- Job: push soft dough along the barrel of a cookie press and keep it from leaking back.
- Barrel: polished steel, 49 mm bore, slid over the piston from the front at every refill. Its threads are ribs pressed out of the wall. Inside they leave three grooves round the bore near each end, each about 12 mm long, 3 mm wide and 1.2 mm deep, centred 7 mm from that end.
- Stroke: 3.5 mm a squeeze; the last one ends with the piston's face 1.5 mm from the barrel's front end.
- Pressure: up to 2.5 bar, which is 471 N on the rod.
- Rod: a 9 mm square channel of 1 mm strip, open on one side. Over the first 12 mm its two free edges are cut down by 1.8 mm; they then rise to barbs whose square steps lie 15 mm from the rod's end.
- The rod pulls the piston back by those barbs, with up to 100 N, until it rests on a flat floor.
- It goes on by hand push, with no loose fastener.
- It stays on the rod for washing, so the face must wipe clean. Food grade.
- 200,000 are needed a year.

Sealing comes first. A thin lip, 49.1 mm across, is 0.1 mm larger than the bore, and the dough inside it spreads it further. A 1.2 mm lead-in helps the barrel over it. Acetal is springy, slides well on steel and lets the lip spring out of its mould.

The seal is not whole to the very end. In the last two squeezes the lip's edge, 1.2 mm behind the face, crosses the barrel's front grooves. They open about 35 of its 154 mm round, and a little dough can slip back there and gather round the skirt. Refilling two squeezes early avoids this, but leaves 13 cm³ more dough in the barrel.

The relief inside the lip is wide and round, so a cloth reaches all of it. It does keep some dough at the end of the stroke.

A skirt behind the lip, ending 14 mm from the face and about 0.5 mm clear of the bore there, keeps the piston from tipping. The back is cored out, and a hub with eight 1.6 mm spokes carries the pressure to the middle.

There the rod's end sits in a three-sided socket on a 3 mm floor. A post reaches into its channel and steadies it. On the open side a 2 mm arm springs over the barbs, which catch in its window. One slide forms that window; the rest is a straight pull.

CAD program (FreeCAD, mm):

```python
"""Piston."""

import math

import FreeCAD as App
import Part
from FreeCAD import Vector

DRAFT = 0.6
PLAY = 0.2
BARREL_R = 25
BARREL_T = 0.5
WEB = 1.6
ROD_W = 9
ROD_T = 1
TOOTH_H = 1.8
BARB_AT = 15
PISTON_T, SKIRT_L, PISTON_L, WINDOW_H = 3, 14, 23.5, 4
FACE_R, HUB_R, SPOKES = 13, 11, 8  # the piston's flat, and what stiffens it
LIP_R, LIP_L, LEAD_IN = BARREL_R - BARREL_T + 0.05, 6, 1.2  # the piston's lip is 0.1 mm larger than the bore
WINDOW_TOP = PISTON_T + BARB_AT + 2 * PLAY  # of the snap arm
ROOT_X = ROD_W / 2 - TOOTH_H
SLOPE = math.tan(math.radians(DRAFT))
Z = Vector(0, 0, 1)


def rounded(corners):
    """A polygon from (x, z, corner radius), the first corner sharp."""
    points = [Vector(x, 0, z) for x, z, _ in corners]
    edges, last = [], points[0]
    for i in range(1, len(points)):
        p, r = points[i], corners[i][2]
        if not r:
            edges.append(Part.LineSegment(last, p).toShape())
            last = p
            continue
        a = (points[i - 1] - p).normalize()
        b = (points[(i + 1) % len(points)] - p).normalize()
        half = a.getAngle(b) / 2
        start, end = p + a * (r / math.tan(half)), p + b * (r / math.tan(half))
        middle = p + (a + b).normalize() * (r / math.sin(half) - r)
        edges.append(Part.LineSegment(last, start).toShape())
        edges.append(Part.Arc(start, middle, end).toShape())
        last = end
    edges.append(Part.LineSegment(last, points[0]).toShape())
    return Part.Face(Part.Wire(edges))


def polygon(points):
    """A face from its corners."""
    return Part.Face(Part.makePolygon(points + points[:1]))


def drafted(x, length, width, z, height):
    """A block from x and z on, centred on y, that narrows upwards by the draft."""
    d, w = height * SLOPE, width / 2
    wedge = Part.makeWedge(x, z, -w, -w + d, x + d, x + length, z + height, w, w - d, x + length - d)
    return wedge.rotated(Vector(0, 0, 0), Vector(1, 0, 0), 90)


inner, outer, r = ROD_W / 2 + 0.15, ROD_W / 2 + 2, LIP_R

# flat, wide round relief that wipes clean, thin lip that the dough spreads, guiding skirt
profile = rounded([(0, 0, 0), (FACE_R, 0, 10), (r - 1.3, LIP_L, 2), (r - 1, 0, 0), (r - 0.45, 0, 0), (r, LEAD_IN, 0),
                   (r - 0.45, LIP_L - 1, 0), (r - 0.55, SKIRT_L, 0), (0, SKIRT_L, 0)])
piston = profile.revolve(Vector(0, 0, 0), Z, 360)

# the back is cored between hub, spokes and skirt
ring = polygon([
    Vector(HUB_R + WEB + 0.2, 0, PISTON_T),
    Vector(r - 4.5, 0, LIP_L + 1),
    Vector(r - 2.4, 0, LIP_L + 1),
    Vector(r - 2.2, 0, SKIRT_L),
    Vector(HUB_R + WEB, 0, SKIRT_L),
]).revolve(Vector(0, 0, 0), Z, 360)
hub = Part.makeCone(HUB_R - 0.2, HUB_R, SKIRT_L - PISTON_T, Vector(0, 0, PISTON_T))
spoke = drafted(HUB_R + WEB / 2, r, WEB + 2 * SKIRT_L * SLOPE, 0, SKIRT_L)  # WEB wide at the top
spokes = [spoke.rotated(Vector(0, 0, 0), Z, i * 360 / SPOKES) for i in range(SPOKES)]
piston = piston.cut(ring.cut(spokes)).cut(hub)

# socket for the rod, the arm that snaps over its barbs, a post in its channel
socket_l = PISTON_L - PISTON_T
d = socket_l * SLOPE
channel = polygon([
    Vector(-inner, -inner, PISTON_T),
    Vector(-inner, inner, PISTON_T),
    Vector(-inner, inner + d, PISTON_L),
    Vector(-inner, -inner - d, PISTON_L),
]).extrude(Vector(inner + 1, 0, 0))
# the draft of the channel's back runs round its corners as cones
left, right = [
    polygon([Vector(-inner, y, PISTON_T), Vector(-inner, y, PISTON_L), Vector(-inner - d, y, PISTON_L)])
    for y in (-inner, inner)
]
channel = channel.multiFuse([
    left.extrude(Vector(0, 2 * inner, 0)),
    left.revolve(Vector(-inner, -inner, 0), Z, 90),
    right.revolve(Vector(-inner, inner, 0), -Z, 90),
])
socket = drafted(-outer, outer, 2 * outer, PISTON_T, socket_l).cut(channel)
arm = drafted(ROOT_X + 0.15, 2, 2 * outer + 1, PISTON_T, socket_l)
post = drafted(inner - ROD_W + ROD_T, ROD_W / 2, 2.6, PISTON_T, socket_l)

window_w = ROD_W + 4 * PLAY
window = Part.makeBox(3, window_w, WINDOW_H, Vector(ROOT_X, -window_w / 2, WINDOW_TOP - WINDOW_H))

result = piston.multiFuse([socket, arm, post]).cut(window).removeSplitter()
Part.show(result)
```
